This arm joins a console's lid to its right hinge shaft; 20,000 a year. Datum: hinge axis at the outer face of the shaft's flange; x outward, y up the lid, z toward the user; mm.

- Shaft: knurl of 7.04 diameter, x = 0 to 25.6, turning against 2.6 N m of friction.
- Fixed hinge cover, with the lid shut: free inside from y = -11 to 7.8 and down to z = -7.5; its end wall, x = 7.4 to 8.6, leaves 5.9 radius.
- Fixed stop: at full opening a flat face waits in the plane z = -1.5, x = 0 to 6.9, y = -7.3 to -10.9.
- Lid's back shell: seat at z = -4.5 with a 3.4 hole at x = 22.1, y = 39. Its side, 2 thick, has its inner face at x = 38.0, with 3 mm holes at y = 31 and 47, z = -1.
- Screen module from y = 52.7; lid frame from z = 6.5, and from z = 5.1 beyond y = 21.
- Lid frame's walls: one at x = 9.6 to 11.6 leaves 5.75 radius round the axis; one at x = 35.1 to 37.1 has openings at y = 31 and 47, up to z = 3 and 7.6 wide there.
- Worst load: 50 N at y = 344, pushing the open lid back; 1.8 kN on the stop.

Barrel, lug, plate and ribs come out of one zinc die casting, and only the holes need finishing.

The stop lug is part of the arm, so the stop's torque never passes through the press fit. The knurl in the 7 mm bore has only the friction torque to carry, though the shaft also takes the 1.8 kN sideways. The lug is 6.6 wide and 5 thick, and reaches 10.3 from the axis. With 1.8 kN acting 1.8 mm from its root, it bends at about 118 MPa.

An 11 mm barrel passes through the cover's end wall. Outside, it joins a plate 18 wide and 7 thick that lies on the shell's seat, with an M3 hole at y = 39.

One screw cannot hold the lid's moment. Two ribs therefore reach to 0.3 mm from the shell's side and take 3 mm pins, 16 apart: 50 x 305 / 16 = 0.95 kN each. The pin holes go right through, so that pins can be driven out for repair.

The model, in CadQuery:

```python
"""Right hinge arm. The origin lies on the hinge axis in the middle of the plate's width, 22.09 mm outward of the brief's datum; the axes point the same way."""

import math

import cadquery as cq

DRAFT = 1
DIMPLE_H = 2.5
POST_X = 174
EAR_T = 8
WASHER_D = 14
BRONZE_T = 0.91
FLANGE_T = 2
BORE = 7
BRONZE_X = POST_X + EAR_T / 2, POST_X - EAR_T / 2 - BRONZE_T
FLANGE_X = BRONZE_X[0] + BRONZE_T
STOP_R, STOP_W, STOP_Z = 10.3, 6.6, (-6.5, -1.5)  # a lug of the arm meets the fixed stop when the lid is right open
ARM_X, ARM_W, ARM_L, ARM_R, ARM_TOP, ARM_SCREW = 203, 18, 47, 5.5, 2.5, 39
ARM_END = FLANGE_X + FLANGE_T - ARM_X
RIB_X = (-10, 15.6)
RIB_W = 7
RIB_Y = (31, 47)
RIB_PIN_Z = -1
PIN_D = 3
BACK_Z = -7
LID_SEAT = BACK_Z + DIMPLE_H


def panel(box, radius):
    """A rounded rectangle between two corners."""
    x0, y0, x1, y1 = box
    return (
        cq.Sketch()
        .push([((x0 + x1) / 2, (y0 + y1) / 2)])
        .rect(x1 - x0, y1 - y0)
        .reset()
        .vertices()
        .fillet(radius)
    )


def on_circle(radius, z):
    """The point of a circle about the hinge axis at height z, on the side of the stop."""
    return -math.sqrt(radius**2 - z**2), z


def arm_casting():
    """The right arm. Its barrel reaches into the hinge cover, where it is pressed against the shaft's flange and carries the stop lug."""
    r, (low, high) = WASHER_D / 2 - 0.1, STOP_Z
    lug_draft = (
        cq.Workplane("XY", origin=(ARM_END, 0, 0))
        .rect(2 * STOP_W, 3 * STOP_R)
        .extrude(STOP_R, taper=DRAFT)
        .mirror("XY", union=True)
    )
    lug = (
        cq.Workplane("YZ", origin=(ARM_END, 0, 0))
        .moveTo(-r, 0)
        .lineTo(-r - 0.1, high)
        .lineTo(*on_circle(STOP_R, high))
        .threePointArc(on_circle(STOP_R, (low + high) / 2), on_circle(STOP_R, low))
        .lineTo(*on_circle(r, low))
        .threePointArc((r, 0), (-r, 0))
        .close()
        .extrude(STOP_W)
        .intersect(lug_draft)
    )

    arm_draft = (
        cq.Workplane("XY")
        .placeSketch(panel((-ARM_W / 2, -2 * ARM_R, ARM_W / 2, ARM_L), 3))
        .extrude(2 * ARM_R, taper=2)
        .mirror("XY", union=True)
    )
    plate = cq.Workplane("XY", origin=(0, 0, LID_SEAT)).box(
        ARM_W, ARM_L, ARM_TOP - LID_SEAT, centered=(True, False, False)
    )
    barrel = cq.Workplane("YZ", origin=(ARM_END, 0, 0)).circle(ARM_R).extrude(-ARM_END)
    arm = (
        cq.Workplane("YZ", origin=(-ARM_W / 2, 0, 0))
        .circle(ARM_R)
        .extrude(ARM_W)
        .union(plate)
        .intersect(arm_draft)
        .union(barrel)
        .union(lug)
    )

    for y in RIB_Y:
        rib = panel((RIB_X[0], y - RIB_W / 2, RIB_X[1], y + RIB_W / 2), 1)
        upper = cq.Workplane("XY").placeSketch(rib).extrude(ARM_TOP, taper=1.5)
        lower = cq.Workplane("XY").placeSketch(rib).extrude(-LID_SEAT, taper=1.5).mirror("XY")
        arm = arm.union(upper.union(lower))
    return arm


bore = cq.Workplane("YZ", origin=(ARM_END, 0, 0)).circle(BORE / 2).extrude(ARM_W - ARM_END)
screw = cq.Workplane("XY", origin=(0, ARM_SCREW, BACK_Z)).circle(3 / 2).extrude(2 * ARM_R)
pins = (  # right through, so that the pins can be driven out
    cq.Workplane("YZ", origin=(ARM_END, 0, 0))
    .pushPoints([(y, RIB_PIN_Z) for y in RIB_Y])
    .circle(PIN_D / 2)
    .extrude(ARM_W - ARM_END)
)

result = arm_casting().cut(bore).cut(screw).cut(pins)
```
